- Rear wall of a chamber in which dried samples cool. Inside, the chamber is 800 mm wide and 415 mm high, and it must be tight against room air.
- Datum: the chamber's middle and its floor; x to the right, seen from the front.
- The side walls end in flanges turned 26 mm outward, which lie against this wall's front.
- Floor and ceiling have M5 fixings at x = -410, 130 and 380, 16 mm behind the wall's front face.
- A 4.3 kg cooler hangs on the outside, its middle at (120, 310). A 230 x 122 mm heat sink reaches through, and its flange has M5 holes 280 x 120 mm apart.
- Screwed fittings pass through: M12 at (330, 340) and (-350, 340), M20 at (370, 290).
- Spilt water samples, dry air, room temperature. 20 a year.

Salty water and a tight chamber point to 304 sheet. At 1.52 mm it can be laser cut and then folded; only the stud holes are drilled.

The sheet is 852 mm wide, so it covers both side walls' 26 mm flanges and leaves a broad joint for sealant. Top and bottom edges fold 26 mm to the rear. They stiffen the wall against the cooler's weight and bring its screws outside the chamber, where no head collects dirt. Each fold has three 5.5 mm holes, 16 mm back.

The cooler's opening is 233 x 125 mm, 1.5 mm clear all round the sink. Round it are four 5 mm holes for self-clinching studs, so the cooler can be hung on and nutted from behind by one person. The M12 fittings get 12.5 mm holes and the M20 one 20.5. The wall is passivated.

The part in build123d (millimetres):

```python
"""Back wall. The origin is the middle of its front face; y runs down, and the flanges point to the rear.
The heights z among the constants count from the ground under the machine; the chamber's floor lies at FLOOR_Z."""

from build123d import *

SKIN = 1.52
HEAVY_T = 4.76
CLEAR = {3: 3.4, 4: 4.5, 5: 5.5, 6: 6.6, 8: 9}
CELL = 40
DECK_Z = 695
FLOOR_Z = DECK_Z + CELL + HEAVY_T
CHAMBER_W = 800
CHAMBER_H = 415
WALL_FLANGE = 26
BACK_SCREW_X = (-410, 130, 380)
FLANGE_HOLE = 16
PROBE_AT, PURGE_AT, VENT_AT, COOLER_AT = (330, 1080), (-350, 1080), (370, 1030), (120, 1050)  # x, z
COOLER_SINK = (230, 122)
COOLER_HOLES = [(a * 140, b * 60) for a in (-1, 1) for b in (-1, 1)]
Y = Vector(0, 1, 0)
Z = Vector(0, 0, 1)
ON, UNDER, CUT = (Align.CENTER, Align.CENTER, Align.MIN), (Align.CENTER, Align.CENTER, Align.MAX), Mode.SUBTRACT


def shifted(points, by):
    return [(x + by[0], y + by[1]) for x, y in points]


def raised(points, z):
    return [(x, y, z) for x, y in points]


def facing(way, points):
    """Places at the points whose z looks that way."""
    return [Location(Plane(origin=p, z_dir=way)) for p in points]


def holes(points, d, depth, way=Z):
    """Flat-bottomed holes into a face that looks that way."""
    with Locations(*facing(way, points)):
        Cylinder(d / 2, depth, align=UNDER, mode=CUT)


def flange(corner, out, length, height, t):
    """Folds a flange up from a sheet that lies on z = 0 and ends 2 t short of the corner; inside radius t."""
    with BuildSketch(Plane(origin=corner, x_dir=out, z_dir=out.cross(Z))) as section:
        with BuildLine():
            CenterArc((-2 * t, 2 * t), 2 * t, -90, 90)
            Polyline((0, 2 * t), (0, height), (-t, height), (-t, 2 * t))
            CenterArc((-2 * t, 2 * t), t, -90, 90)
            Line((-2 * t, 0), (-2 * t, t))
        make_face()
    extrude(section.sketch, amount=length / 2, both=True)


wide, level = CHAMBER_W + 2 * WALL_FLANGE, FLOOR_Z + CHAMBER_H / 2
with BuildPart() as wall:
    Box(wide, CHAMBER_H - 4 * SKIN, SKIN, align=ON)
    for s in (-1, 1):
        flange((0, s * CHAMBER_H / 2, 0), s * Y, wide, WALL_FLANGE, SKIN)
        holes([(x, s * CHAMBER_H / 2, FLANGE_HOLE) for x in BACK_SCREW_X], CLEAR[5], SKIN, s * Y)
    holes([(x, level - z, SKIN) for x, z in (PROBE_AT, PURGE_AT)], 12.5, SKIN)
    holes([(VENT_AT[0], level - VENT_AT[1], SKIN)], 20.5, SKIN)
    cooler = (COOLER_AT[0], level - COOLER_AT[1])
    with BuildSketch(), Locations(cooler):
        RectangleRounded(COOLER_SINK[0] + 3, COOLER_SINK[1] + 3, 2)
    extrude(amount=SKIN, mode=CUT)
    holes(raised(shifted(COOLER_HOLES, cooler), SKIN), 5, SKIN)  # self-clinching studs

result = wall.part
```
